This is the fixed half of the detent in a folding drone arm's hinge. It sits in the body, and a sprung cam on the arm climbs over it. It can be replaced when worn. Datum: pin axis, z = 0 on the body's ledge.
- Needed: 240,000 a year.
- Body pocket: 8.64 × 6.64 mm. In front it is 1.2 mm deep; at the rear it is deeper, and the pin's head carries the seat. The cam's crest must be met along its long side.
- Pin: 2.6 mm. Below, either its 4.6 mm head comes up to z −0.6 or a 4 mm clip to z −0.8.
- Arm: a 6.2 mm bore starts at z 0.2 and is to be centred here.
- Cam: two opposite teeth, 1.1 mm high, to radius 2.85, flanks 0.026 mm a degree, crests rounded 22° each side.
- Loads: 33 to 50 N down, 0.1 N m of twist, and up to 225 N sideways, shared with the pin.
- It is pushed in blind, with the cam already resting on it.

One small piece has to resist twist, centre the arm and wear slowly. Moulded acetal does the last, and the shape does the rest.

The oblong foot, 8.4 × 6.4 × 1.2 mm, can't turn in its pocket. A 0.5 mm bevel at 45° round its underside lets the pocket turn the seat into line as it is pushed in, against the slope of the cam. A channel 4.8 mm wide across the bottom takes either pin head or clip, so the same seat works with the pin from above or below.

On the foot stands a journal of 6.0 mm, 0.7 mm high, which runs in the arm's bore. The two teeth on top lie along the foot's long side and match the cam's screw surfaces.

The journal is the weak spot. If it takes half the side force, 113 N bears on about 6 × 0.4 mm, or 47 MPa. That is close to what acetal stands, so it needs a test.

CAD program (CadQuery, mm):

```python
"""Hinge seat."""

import math
import cadquery as cq

play = 0.1  # round a piece that is let into another
pin_d = 2.6
seat_foot, seat_channel, journal_d, journal_h = (8.4, 6.4, 1.2), (4.8, 0.6), 6, 0.7
seat_lead = 0.5  # the foot's bevel turns the seat up the cam's flank as it enters its pocket
tooth_h = 1.1
tooth_r = 2.85
cam_rise, cam_crest = 0.026, 22  # mm a degree on the flanks; degrees each side of the crest that are rounded


def cam_teeth():
    """Two teeth of a face cam, along x, that stand on z = 0. They are screw surfaces, so that cam and seat bear face on face."""
    def section(turn):
        fall = turn ** 2 / (2 * cam_crest) if abs(turn) < cam_crest else abs(turn) - cam_crest / 2
        top = tooth_h - cam_rise * fall
        c, s = math.cos(math.radians(turn)), math.sin(math.radians(turn))
        corners = [(1, -0.5), (3.2, -0.5), (3.2, top), (1, top)]
        return cq.Wire.makePolygon([cq.Vector(r * c, r * s, z) for r, z in corners], close=True)

    tooth = cq.Workplane(obj=cq.Solid.makeLoft([section(turn) for turn in range(-55, 56, 11)]))
    tooth = tooth.intersect(cq.Workplane("XY").circle(tooth_r).extrude(2 * tooth_h, both=True))
    return tooth.union(tooth.rotate((0, 0, 0), (0, 0, 1), 180))


def make_hinge_seat():
    """Origin on the ledge. The foot is keyed in the body, the journal runs in the arm's bore, and the channel takes the clip or the pin's head."""
    length, width, depth = seat_foot
    foot = cq.Sketch().rect(length, width).vertices().fillet(0.5).reset()
    foot_end = cq.Sketch().rect(length - 2 * seat_lead, width - 2 * seat_lead).vertices().fillet(0.2).reset()

    bevel = (
        cq.Workplane("XY", origin=(0, 0, seat_lead - depth))
        .placeSketch(foot, foot_end.moved(cq.Location(cq.Vector(0, 0, -seat_lead))))
        .loft(ruled=True)
    )
    journal = cq.Workplane("XY").circle(journal_d / 2).extrude(journal_h).faces(">Z").edges().chamfer(0.1)
    channel = cq.Workplane("XY", origin=(0, 0, -depth)).rect(seat_channel[0], 2 * width).extrude(depth - seat_channel[1])
    bore = cq.Workplane("XY").circle((pin_d + 1.5 * play) / 2).extrude(5, both=True)

    return (
        cq.Workplane("XY", origin=(0, 0, seat_lead - depth))
        .placeSketch(foot)
        .extrude(depth - seat_lead)
        .union(bevel)
        .union(journal)
        .union(cam_teeth().translate((0, 0, journal_h)))
        .cut(channel)
        .cut(bore)
    )


result = make_hinge_seat()
```
